A motor tiller's handle column is a steel tube that ends above a sloping foot plate. Two hollow halves, left and right, enclose the tube's lower end and join it to the plate. Design the left half.
Datum: the rear edge of the plate's top face, at the machine's centre plane; x forward, y up, in mm.
- Plate: 125 long, 96 wide, rising forward at 35°.
- Tube: 38 in diameter, its end at (80, 114), rising to the rear at 25°. Enclose at least 100 mm of it.
- The halves meet on the centre plane, and are joined to each other, the tube and the plate for good.
- A gear-lever bracket is screwed to the left side with two M6 screws at (25, 101) and (45, 101).
- A push-in cable clip needs a 6.2 hole at (22, 116).
- Load on the pair: 250 Nm, bending the column backward.
- Outdoors; 4,000 a year.

The column has to grow from a round tube to a broad foot. A pressed half shell does this in one piece: it follows the tube at the top and, seen from the side, widens toward the plate, where the bending is greatest. It is 21 mm deep in 2 mm DC01, so its inside is 19 mm from the centre plane and lies against the 38 mm tube. It encloses 125 mm of it.

The outer edges are rounded to 19 mm, which follows the tube and suits the press. The shell stops square across the tube, and is trimmed to the plate's slope for an even weld. Three short raised beads stand on the broad side.

Two millimetres is too thin for an M6 thread, and the closed column can't be reached from inside. So the two bracket holes are 8.75 mm, for clinch nuts pressed in before the halves are welded together. The third hole takes the cable clip. Paint follows welding.

The model, in OpenSCAD:

```openscad
// Left shell. The origin lies 178 forward of the brief's datum and 292 below it; z runs to the right.

$fn = 96;
eps = 0.01;

clinch_hole = 8.75;
foot_at = [-178, 292];
foot_way = 35;
pivot_at = [-388, 541];
column_way = -25;
column_d = 38;
shell_t = 2;
shell_x = column_d / 2 + shell_t;
shelf_z = 373;
shelf_screws = [for (y = [-153, -133]) [y, shelf_z + 20]];
lead_clip_at = [-156, 408];
lead_clip_hole = 6.2;

function polar(centre, radius, angle) = centre + radius * [cos(angle), sin(angle)];

function heading(a, b) = atan2(b.y - a.y, b.x - a.x);

// A polygon with round corners, drawn in by an inset. The corners run counterclockwise.
function rounded(corners, radius, inset = 0) = [
    for (i = [0 : len(corners) - 1])
        let (
            n = len(corners),
            corner = corners[i],
            way = heading(corners[(i + n - 1) % n], corner),
            turn = (heading(corner, corners[(i + 1) % n]) - way + 540) % 360 - 180,
            r = sign(turn) * radius,
            centre = polar(corner, r / cos(turn / 2), way + 90 + turn / 2),
            steps = ceil($fn * abs(turn) / 360)
        )
        for (k = [0 : steps])
            polar(centre, inset - r, way + 90 + turn * k / steps)
];

// Holes right through the piece, as a tool to cut with.
module drill(places, d) {
    for (p = places)
        translate(p) cylinder(h = 800, d = d, center = true);
}

// All that lies past a plane through the point, square to the side view, looking along the angle.
module beyond(point, angle) {
    translate(point) rotate(angle) translate([0, -500, -500]) cube(1000);
}

function on_column(along, above = 0) =
    polar(polar(pivot_at, along, column_way), above, column_way + 90);

shell_outline = [
    [-162, 255],
    [-90, 255],
    on_column(338, shell_x),
    on_column(150, shell_x),
    on_column(150, -shell_x),
    on_column(234, -shell_x)
];

// A solid skinned over rings of equally many points, from the bottom up.
module skin(rings) {
    n = len(rings[0]);
    top = (len(rings) - 1) * n;
    polyhedron(
        points = [for (ring = rings) each ring],
        faces = [
            [for (i = [0 : n - 1]) i],
            [for (i = [n - 1 : -1 : 0]) top + i],
            for (base = [0 : n : top - n], i = [0 : n - 1])
                let (j = (i + 1) % n)
                each [
                    [base + i, base + n + i, base + n + j],
                    [base + i, base + n + j, base + j]
                ]
        ],
        convexity = 6
    );
}

// What lies inside a column shell's outer face, or inside its inner face.
module shell_form(inset = 0, below = 0) {
    fillet = 19 - inset;
    height = shell_x - inset;
    steps = $fn / 4;
    levels = [
        [inset, -below],
        for (k = [0 : steps])
            let (a = 90 * k / steps)
            [inset + fillet * (1 - cos(a)), height - fillet * (1 - sin(a))]
    ];
    skin([
        for (level = levels)
            [for (p = rounded(shell_outline, 20.5, level[0])) [p.x, p.y, level[1]]]
    ]);

    // ribs
    rib_l = 17 - inset;
    rib_d = 9 - inset;
    for (along = [268, 286, 304])
        translate(on_column(along, -7))
            rotate(90 + column_way / 2)
                hull()
                    for (side = [-1, 1])
                        translate([side * (rib_l - rib_d) / 2, 0, height - eps])
                            cylinder(h = 1.5 + eps, r1 = rib_d / 2 + eps, r2 = rib_d / 2 - 1.5);
}

module right_shell() {
    intersection() {
        difference() {
            shell_form();
            shell_form(shell_t, below = eps);
        }
        beyond(foot_at, foot_way + 90);
        beyond(on_column(195), column_way);
    }
}

difference() {
    mirror([0, 0, 1]) right_shell();
    drill(shelf_screws, clinch_hole);
    drill([lead_clip_at], lead_clip_hole);
}
```
